Between a servo's crank and the lever of a drone's tilting camera runs a link that both pushes and pulls, with up to 8 N when the servo stalls. Its two pins are parallel, 1.6 mm thick and 1.6 mm long, and stand 18.5 mm apart; the seat on the camera's pin lies 1.5 mm further out along the pins than the seat on the crank's. Both pins swing through 90° on a radius of 3.6 mm, reaching straight up from their shafts in mid-travel, under a ceiling 5.8 mm above the shafts, and play shows up as a shaking picture. A spring turns the camera toward looking down with 1.6 to 3 N mm, and so keeps the link pulled. The pins, the camera's of ABS and the crank's of acetal, have plain ends; the housing keeps the link on them, with a rib 1.8 mm out from the camera's seat and a wall about 1.9 mm out from the crank's. 100,000 a year are made.

The seats on the two pins don't lie in one plane, so the link steps sideways by 1.5 mm, between 5.6 and 9 mm from the camera's pin. Both eyes then sit square on their pins.

Acetal slides dry on the camera's ABS pin. On the crank's pin, which is acetal too, it wears faster, but the spring loads that pin with at most 1.2 N, or 0.5 MPa, and takes up the wear. A mould whose parting follows the step makes the link in one shot. The bores are 1.7 mm, 0.1 mm over the pins, and turn freely. By themselves the two would let the camera rock by 0.2 / 3.6 rad, about 3°, in mid-travel; the spring takes up this play by holding each pin against one side of its bore.

The eyes are 3.4 mm across. In mid-travel they reach 3.6 + 1.7 = 5.3 mm, 0.5 mm under the ceiling. The bar is 1.7 mm wide and 1.4 mm thick. At 8 N it carries 3.4 MPa of pull. Beside the step the force passes about 0.8 mm off the bar's centre and adds some 11 MPa of bending, which is still low for acetal. The 1.4 mm thickness leaves 0.4 mm of end play under the rib and about 0.5 mm under the wall, so neither eye can leave its 1.6 mm pin.

The part in CadQuery (millimetres):

```python
"""Tilt link. From the head's pin along x to the servo's."""

import cadquery as cq

PLAY = 0.2
CHEEK_IN = 12.1
BAR_WALL = 1.1
CRANK_T = 1.7
CRANK_PIN = 1.6
CRANK_X = 11.7
LINK_L, LINK_T, LINK_PLAY, LINK_JOGGLE, LEVER_T = 18.5, 1.4, 0.1, (5.6, 9), 1.3

LINK_X = CRANK_X + CRANK_T + PLAY / 2
LEVER_X = CHEEK_IN + BAR_WALL + 2 * PLAY
LINK_SET = LEVER_X + LEVER_T + PLAY / 2 - LINK_X  # the link's joggle, from the servo's crank out to the head's lever
LINK_SIDE = ((-3, LINK_SET), (LINK_JOGGLE[0], LINK_SET), (LINK_JOGGLE[1], 0), (LINK_L + 3, 0))

pins = [(0, 0), (LINK_L, 0)]

side = (
    cq.Workplane("XZ")
    .polyline([*LINK_SIDE, *[(x, z + LINK_T) for x, z in reversed(LINK_SIDE)]])
    .close()
    .extrude(3, both=True)
)

link = (
    cq.Workplane("XY")
    .moveTo(LINK_L / 2, 0)
    .rect(LINK_L, 1.7)
    .extrude(LINK_SET + LINK_T)
    .pushPoints(pins)
    .circle(1.7)
    .extrude(LINK_SET + LINK_T)
    .faces(">Z")
    .workplane(origin=(0, 0, 0))
    .pushPoints(pins)
    .hole(CRANK_PIN + LINK_PLAY)
    .intersect(side)
)

result = link
```
